- End plate of the tilting drum in a camera turret. It carries the camera and one of the drum's two bearings.
- Datum: tilt axis and the plate's outer face, depth measured inward.
- Drum: printed plastic, bored 224.4 mm, with a ledge at depth 10. Eight M3 screws come in radially at depth 5, from 25° below forward on, every 45°.
- Bearing: 12 × 21 × 5 mm on the tilt axis, flush with the outer face. With the camera already in place, a 12 mm pin is pressed into it from outside, through the turret's arm.
- Camera: 1.9 kg, against the inner face, four M4 screws at ±55 fore and aft, ±30 up and down.
- The tilting assembly weighs about 4 kg. A hard landing at 6 g puts about 120 N on this bearing.
- Dust and damp. Six a year.

Camera and bearing should sit on the same stiff piece, or the picture wanders as the plastic drum gives. A flat 6061 disc, 224 mm across and 10 mm thick, does that. It is laser-cut from plate, milled for two pockets, drilled and tapped in a jig, and bored on a lathe for the bearing.

The 10 mm thickness comes from the rim: the radial M3 threads sit at mid-depth with about 3.5 mm of metal either side. The centre bore is 20.99 mm for the first 5 mm from the outer face, which grips the 21 mm bearing lightly, and 18.5 mm for the rest. Without that shoulder, a grip of 0.01 mm at most would be all that holds the bearing, and pressing in the pin could push it on toward the camera. So short a seat is bored on a lathe, not reamed. Even against the shoulder, a pressed pin pushes through the bearing's balls and can dent their tracks. The arm's designer is therefore asked for a pin ground to 11.985 mm over the 10 mm that stand out of the arm, so that it slides into the bearing and grips only in the arm. The shoulder stops the bearing only inward, so it is set in its seat with retaining compound.

Two 56 mm pockets, 68 mm above and below the axis, take out 0.12 kg that the tilt motor would otherwise have to swing. They stay 16 mm inside the rim, clear of the tapped holes. They are milled 9 mm deep from the inner face and keep a floor of 1 mm. Cut right through, they would save another 13 g, but let dust and damp in to the camera and the back of its window. The plate stops 0.2 mm short of the drum all round and rests on its ledge, which squares the camera to the drum.

The model, in CadQuery:

```python
"""Drum lid. The origin is on the tilt axis at the outer face; x points forward, y down, z inward."""

import cadquery as cq

PITCH = {3: 0.5, 4: 0.7, 5: 0.8, 6: 1.0, 8: 1.25, 10: 1.5, 12: 1.75}  # ISO 261 coarse
CLEAR = {3: 3.4, 4: 4.5, 5: 5.5, 6: 6.6, 8: 9, 10: 11, 12: 13.5}  # ISO 273 medium
SNUG = 0.01


def thread_depth(size, grip):
    return round(grip + 1.5 * PITCH[size], 1)


def tapped(body, angles, size, grip, above=1):
    """Blind threads in the rim for screws that go in by grip, with the tap drill's run-out."""
    depth, core = thread_depth(size, grip), (size - PITCH[size]) / 2
    bottom = depth + 2 * PITCH[size]
    rim = LID_D / 2
    tool = (
        cq.Workplane("XY", origin=(0, 0, LID_T / 2))
        .polyline([
            (rim + above, 0),
            (rim + above, size / 2),
            (rim - depth, size / 2),
            (rim - depth, core),
            (rim - bottom, core),
            (rim - bottom - 0.6 * core, 0),
        ])
        .close()
        .revolve(360, (0, 0), (1, 0))
    )
    for angle in angles:
        body = body.cut(tool.rotate((0, 0, 0), (0, 0, 1), angle))
    return body


LID_D = 224
LID_T = 10
IDLER = (12, 21, 5)  # 6801, set in its seat with retaining compound
IDLER_SHOULDER = 18.5  # bore behind the seat; it stops the outer ring as the pin goes in
POCKET_FLOOR = 1  # shuts out dust and damp
LID_SCREWS = range(25, 360, 45)
CAMERA_SCREWS = [(x, y) for x in (-55, 55) for y in (-30, 30)]

lid = (
    cq.Workplane("XY")
    .circle(LID_D / 2)
    .extrude(LID_T)
    .faces(">Z")
    .workplane(origin=(0, 0, LID_T))
    .pushPoints([(0, -68), (0, 68)])
    .hole(56, LID_T - POCKET_FLOOR)
    .copyWorkplane(cq.Workplane("XY", origin=(0, 0, LID_T)))
    .hole(IDLER_SHOULDER)
    .copyWorkplane(cq.Workplane("XY", origin=(0, 0, LID_T)))
    .pushPoints(CAMERA_SCREWS)
    .hole(CLEAR[4])
)
lid = lid.cut(cq.Workplane("XY").circle((IDLER[1] - SNUG) / 2).extrude(IDLER[2]))

result = tapped(lid, LID_SCREWS, 3, 6.5)
```
